- Top half of a portable 400 V box with three sockets. It closes over sockets that are already wired.
- Datum: the seam plane through the socket axes, at the box's middle; y points to the cable.
- Four 75 mm square flanges seat on upright planes at x ±47 and y ±75 mm. Each has a 51.4 mm pilot centred on the seam and two 3.9 mm screws, 30 mm above the seam and ±30 mm from its middle. They reach 9.2 mm in, at the cable end 11.2 mm. Each flange presses a 3 mm sponge gasket, 52 mm inside and 62 mm outside, to 2 mm against the shells.
- The lower shell's tongue, 1.4 wide and 1.6 high, runs 1.75 mm inside the outline, passes inside the corner screws, turns out 28.5 mm from each flange's middle and presses a 2 mm sponge cord.
- At x ±42.8 the lower shell has pilot holes (y −70) and 2.9 mm screws rising 11.5 mm (y +70).
- Height: 60 mm at most.
- A locked plug pulls a flange with 120 N, half of it here.
- Outdoors, IP44, −25 to +40 °C, dropped; 20,000 a year.

Because the harness is finished first, this shell is an open tray with half of each 52 mm opening in its edge. It is injection moulded in flame-retardant impact polypropylene, which stays tough at −25 °C.

- **Seam:** the groove is 1.9 mm wide, so the 2 mm cord stays in when the shell is turned over. The 3.5 mm wall leaves 0.8 mm on each side. It is 3 mm deep; the tongue takes 1.6 and presses the cord to 1.4 mm, 30%.
- **Flange seats:** the walls lean 1° for draft, 0.7 mm over their height. Upright pads give the flanges a flat seat.
- **Flange screws:** pilot holes are 11 mm deep in the sides and 13 mm in the ends, so no screw bottoms. Webs tie their bosses to the top.
- **Corners:** two 20 mm bosses take the screws from below, and two 6 mm ledges carry the heads of those from above.
- **Top:** 3 mm thick, 40 mm above the seam, which covers the half flange of 37.5 mm. Its grooves and pockets are blind, so they let no water in.

CAD program (CadQuery, mm):

```python
"""Upper shell."""

from math import cos, radians, sin, tan
import cadquery as cq

draft = 1
slope = tan(radians(0.6))  # draft of bores, barrels and posts
box_w, box_l, half_h, box_r = 94, 150, 40, 5
wall, top_t = 3.5, 3
notch_x, notch_y, notch_step, ledge_h, boss_h, screw_seat = 39.5, 65.5, 2, 6, 20, 4.5
corner_x, corner_y = 42.8, 70
flute, round_screw = (notch_x, notch_y), (corner_x - 1.8, corner_y - 1.8)
side_pad, end_pad, pad_h = 92, 76, 38.5
groove_x, groove_w, groove_l, groove_deep = 42, 6, 94, 5
pocket_w, pockets = 7.5, [(3, 7), (9, 22), (23.6, 29.6), (31.2, 41), (42.6, 48.5)]
opening_d = 52
side_pilot = 11
end_pilot = 13
tongue_h = 1.6
cord_groove = 1.9
cord_room = 1.4
cord_end = 28.5
flange_pilot = 3.1
small_pilot = 2.3
small_hole = 3.3
centres = 60


def revolved(*profile):
    """A solid of revolution about z, from (radius, z) corners."""
    return cq.Workplane("XZ").polyline(profile).close().revolve(360, (0, 0), (0, 1))


def post(d, root, tip):
    """A drafted post or core pin, d across at its root."""
    return revolved((0, root), (d / 2, root), (d / 2 - abs(tip - root) * slope, tip), (0, tip))


def rounded(width, length, r, *places):
    """Rounded rectangles centred on the given places."""
    return cq.Sketch().push(places).rect(width, length).reset().vertices().fillet(r)


def shell_body(inset, height, notch):
    """A drafted body inside the shell's outline, with its corners notched from (x, y) outward."""
    plan = (
        cq.Sketch()
        .rect(box_w - 2 * inset, 2 * (notch[1] - inset))
        .rect(2 * (notch[0] - inset), box_l - 2 * inset)
        .clean()
        .vertices()
        .fillet(1.5 if inset else 2.5)
    )
    return cq.Workplane("XY").placeSketch(plan).extrude(height, taper=draft)


walls = [cq.Plane((cos(a) * reach / 2, sin(a) * reach / 2, 0), (-sin(a), cos(a), 0), (cos(a), sin(a), 0))
         for a, reach in zip(map(radians, (0, 90, 180, 270)), (box_w, box_l, box_w, box_l))]


def half_shell():
    """The seam lies at z = 0. The screws' heads sit at -y, their bosses at +y."""
    ceiling = half_h - top_t
    shell = shell_body(0, half_h, flute).faces(">Z").edges().fillet(0.6)
    # a second, small flute at each corner
    corners = [(x * box_w / 2, y * notch_y) for x in (-1, 1) for y in (-1, 1)]
    flutes = rounded(2 * notch_step, 2 * notch_step, 0.8, *corners)
    shell = shell.cut(cq.Workplane("XY").placeSketch(flutes).extrude(half_h, taper=-draft))
    for side, height in ((-1, ledge_h), (1, boss_h)):
        plan = rounded(box_w, 20, box_r, (0, side * (box_l / 2 - 10)))
        shell = shell.union(cq.Workplane("XY").placeSketch(plan).extrude(height, taper=draft))
    for face, width in zip(walls, (side_pad, end_pad) * 2):
        pad = cq.Sketch().push([(0, pad_h / 2)]).rect(width, pad_h).reset().vertices(">Y").fillet(2)
        shell = shell.union(cq.Workplane(face).placeSketch(pad).extrude(-2))
    shell = shell.cut(shell_body(wall, ceiling, flute))
    for side, height in ((-1, ledge_h), (1, boss_h)):
        half = cq.Workplane("XY").box(box_w, box_l, 2 * half_h).translate((0, side * box_l / 2, 0))
        shell = shell.cut(shell_body(wall, height - top_t, round_screw).intersect(half))

    # Walls round the blind grooves and pockets
    first, last = pockets[0][0], pockets[-1][1]
    for plan in (
        rounded(groove_w + 3, groove_l + 5, 2, (1 - groove_x, 0), (groove_x - 1, 0)),
        rounded(pocket_w + 5, last - first + 5, 2, (0, (first + last) / 2)),
    ):
        shell = shell.union(
            cq.Workplane("XY", origin=(0, 0, ceiling)).placeSketch(plan).extrude(-groove_deep, taper=draft)
        )

    # Bosses for the flange screws
    web_h = ceiling + 0.5 - centres / 2
    bosses = (
        cq.Sketch()
        .push([(-centres / 2, 0), (centres / 2, 0)])
        .circle(4)
        .push([(-centres / 2, web_h / 2), (centres / 2, web_h / 2)])
        .trapezoid(8.3, web_h, 90 - draft, angle=180)
        .clean()
    )
    for face, deep in zip(walls, (side_pilot, end_pilot) * 2):
        root = face.location * cq.Location((0, centres / 2, -deep - 2), (-draft, 0, 0))
        for profile in bosses.moved(root):
            shell = shell.union(cq.Workplane(obj=cq.Solid.extrudeLinear(profile, face.zDir * deep)))

    top = cq.Workplane("XY", origin=(0, 0, half_h))
    shell = shell.cut(
        top.pushPoints([(-groove_x, 0), (groove_x, 0)])
        .slot2D(groove_l, groove_w, 90)
        .extrude(-groove_deep, taper=draft)
    )
    for start, end in pockets:
        plan = rounded(pocket_w, end - start, 0.6, (0, (start + end) / 2))
        shell = shell.cut(
            cq.Workplane("XY", origin=(0, 0, half_h)).placeSketch(plan).extrude(-groove_deep, taper=draft)
        )
    for face in walls:
        shell = shell.cut(cq.Workplane(obj=post(opening_d, 0, -wall - 1).val().moved(face.location)))
        shell = shell.cut(flange_cores(face))
    for x in (-corner_x, corner_x):
        shell = shell.cut(post(6, ledge_h, screw_seat).translate((x, -corner_y, 0)))
        shell = shell.cut(post(small_hole + 0.1, screw_seat, 0).translate((x, -corner_y, 0)))
        shell = shell.cut(post(small_pilot + 0.1, 0, boss_h - 4).translate((x, corner_y, 0)))
    return shell


def flange_cores(face):
    """Pilot holes of one wall; in the end walls a pocket over each keeps the boss thin."""
    at_end = abs(face.zDir.y) > 0.5
    deep = end_pilot if at_end else side_pilot
    places = [(-centres / 2, centres / 2), (centres / 2, centres / 2)]
    cores = cq.Workplane(face).pushPoints(places).circle(flange_pilot / 2 + 0.05).extrude(-deep, taper=0.6)
    if at_end:
        over = rounded(4, 3.4, 0.8, *[(x, y + 5) for x, y in places])
        cores = cores.union(cq.Workplane(face).placeSketch(over).extrude(-deep, taper=0.6))
    return cores


def seam_line():
    """A quarter of the seal's way. It passes inside the corner screw, and both ends turn out to meet a flange's gasket."""
    x, y, inner_x, inner_y = (size - wall / 2 for size in (box_w / 2, box_l / 2, *round_screw))
    points = [(box_w / 2, cord_end), (x, cord_end), (x, inner_y), (inner_x, inner_y), (inner_x, y), (cord_end, y), (cord_end, box_l / 2)]
    return cq.Wire.makePolygon([cq.Vector(*p, 0) for p in points]).fillet(1.5)


def seam_band(width, height):
    """The tongue or its groove, rising from the seam."""
    return (
        cq.Workplane("YZ", origin=(box_w / 2, cord_end, height / 2))
        .rect(width, height)
        .sweep(seam_line())
        .mirror("XZ", union=True)
        .mirror("YZ", union=True)
    )


result = half_shell().cut(seam_band(cord_groove, tongue_h + cord_room))
```
